- Joins a drone's rear leg to its landing skid.
- Datum: where the two axes meet; x along the skid toward its middle.
- Skid: 20 mm tube that runs straight through. It must come out for replacement.
- Leg: 20 mm tube with a 0.5 mm wall, leaning 9.7° from square toward +x. It ends 14.8 mm from the skid's axis and stays in for good.
- The skid's axis is 13 mm above flat ground, and nothing may touch down before the rubber feet.
- A hard landing sends 355 N up into the leg, with 65 N sideways.
- Mud, water and cold.
- 100 a year.

Two bores at an odd angle, one clamped and one bonded, suit printing in PA12: at 100 a year no mould is needed and the angle costs nothing.

The skid sleeve is 78 mm long and 25 mm outside, so it clears the ground by 0.5 mm. Both bores are 20.3 mm. Epoxy fills the gap round the leg. Round the skid, a slit at the inner end and two lugs with an M3 bolt close it, and the skid can be drawn out again.

Below the leg's bore the hole narrows to 17 mm. This leaves a ledge for the tube's end, which presses on it with about 355 N / 30.6 mm² = 12 MPa.

A 2 mm web runs from the sleeve up the leg's socket and stiffens the corner between them. Measured along the leg from the skid's axis, it ends at 27 mm on the inner side and at 21 mm on the outer.

The model, in CadQuery:

```python
"""Rear tee."""

import math
import cadquery as cq

CLEAR = {2: 2.4, 2.5: 2.9, 3: 3.4, 4: 4.2, 6: 6.4}
PRINT_GAP = 0.3
ARM_Z = 358
BLOCK_LOW = -22
BOTTOM_T = 2.5
FLOOR_Z = ARM_Z + BLOCK_LOW
BELLY_Z = FLOOR_Z - BOTTOM_T
SKID_X = 218
SKID_D = 20
FOOT_D = 26
SKID_Z = FOOT_D / 2
LEGS = {"Front": ((90, -45), -142, 16), "Rear": ((111, 62), 120, 20)}  # top, place on the skid, strut diameter
LEG_SEAT = 12
TEE_D, TEE_ENDS, TEE_SEAT, TEE_MOUTH, TEE_WALL = 25, (-22, 56), 15, 50, 2.7
TEE_LUG_X, TEE_LUG_Z, TEE_LUG, TEE_SLIT_FROM = 46, 15.5, (10, 10), 28
TEE_WEB_T, TEE_WEB_H = 2, 36  # a web blends the strut's socket into the sleeve


def leg(which, side=1):
    """Top and foot of a strut's axis."""
    (x, y), skid_y, d = LEGS[which]
    return cq.Vector(side * x, y, BELLY_Z), cq.Vector(side * SKID_X, skid_y, SKID_Z)


def strut_length(which):
    top, foot = leg(which)
    return round((top - foot).Length - LEG_SEAT - TEE_SEAT)


which = "Rear"

top, foot = leg(which)
d, span = LEGS[which][2], (top - foot).Length
lean = math.asin(abs(top.y - foot.y) / span)
seat = span - LEG_SEAT - strut_length(which)
apex = (TEE_WEB_H * math.sin(lean), TEE_WEB_H * math.cos(lean))

sleeve = cq.Workplane("YZ", origin=(TEE_ENDS[0], 0, 0))
socket = cq.Workplane(
    cq.Plane(
        origin=(0, 0, 0),
        xDir=(math.cos(lean), 0, -math.sin(lean)),
        normal=(math.sin(lean), 0, math.cos(lean)),
    )
)

tee = (
    sleeve.circle(TEE_D / 2)
    .extrude(TEE_ENDS[1] - TEE_ENDS[0])
    .faces("<X or >X")
    .edges()
    .chamfer(0.8)
)
tee = tee.union(socket.circle(min(d + 2 * TEE_WALL, TEE_D - 0.4) / 2).extrude(TEE_MOUTH))

web = (
    cq.Workplane("XZ")
    .polyline([(TEE_ENDS[0] + 1, TEE_D / 2 - 0.5), (TEE_SLIT_FROM, TEE_D / 2 - 0.5), apex])
    .close()
    .extrude(TEE_WEB_T / 2, both=True)
)
# lugs of the pinch bolt
lugs = (
    cq.Workplane("XZ")
    .center(TEE_LUG_X, TEE_LUG_Z - TEE_LUG[0] / 2)
    .slot2D(2 * TEE_LUG[0] - 2, TEE_LUG[0], 90)
    .extrude(TEE_LUG[1] / 2, both=True)
)
tee = tee.union(web).union(lugs)

tee = (
    tee.cut(sleeve.circle((SKID_D + PRINT_GAP) / 2).extrude(TEE_ENDS[1] - TEE_ENDS[0]))
    .cut(socket.workplane(offset=seat).circle((d + PRINT_GAP) / 2).extrude(TEE_MOUTH - seat))
    .cut(socket.circle((d - 3) / 2).extrude(TEE_MOUTH))
)

slit = cq.Workplane("XY", origin=(TEE_SLIT_FROM, 0, 0)).box(
    TEE_ENDS[1], 1.5, TEE_D, centered=(False, True, False)
)
bolt = (
    cq.Workplane("XZ")
    .center(TEE_LUG_X, TEE_LUG_Z)
    .circle(CLEAR[3] / 2)
    .extrude(TEE_LUG[1] / 2, both=True)
)
result = tee.cut(slit).cut(bolt)
```
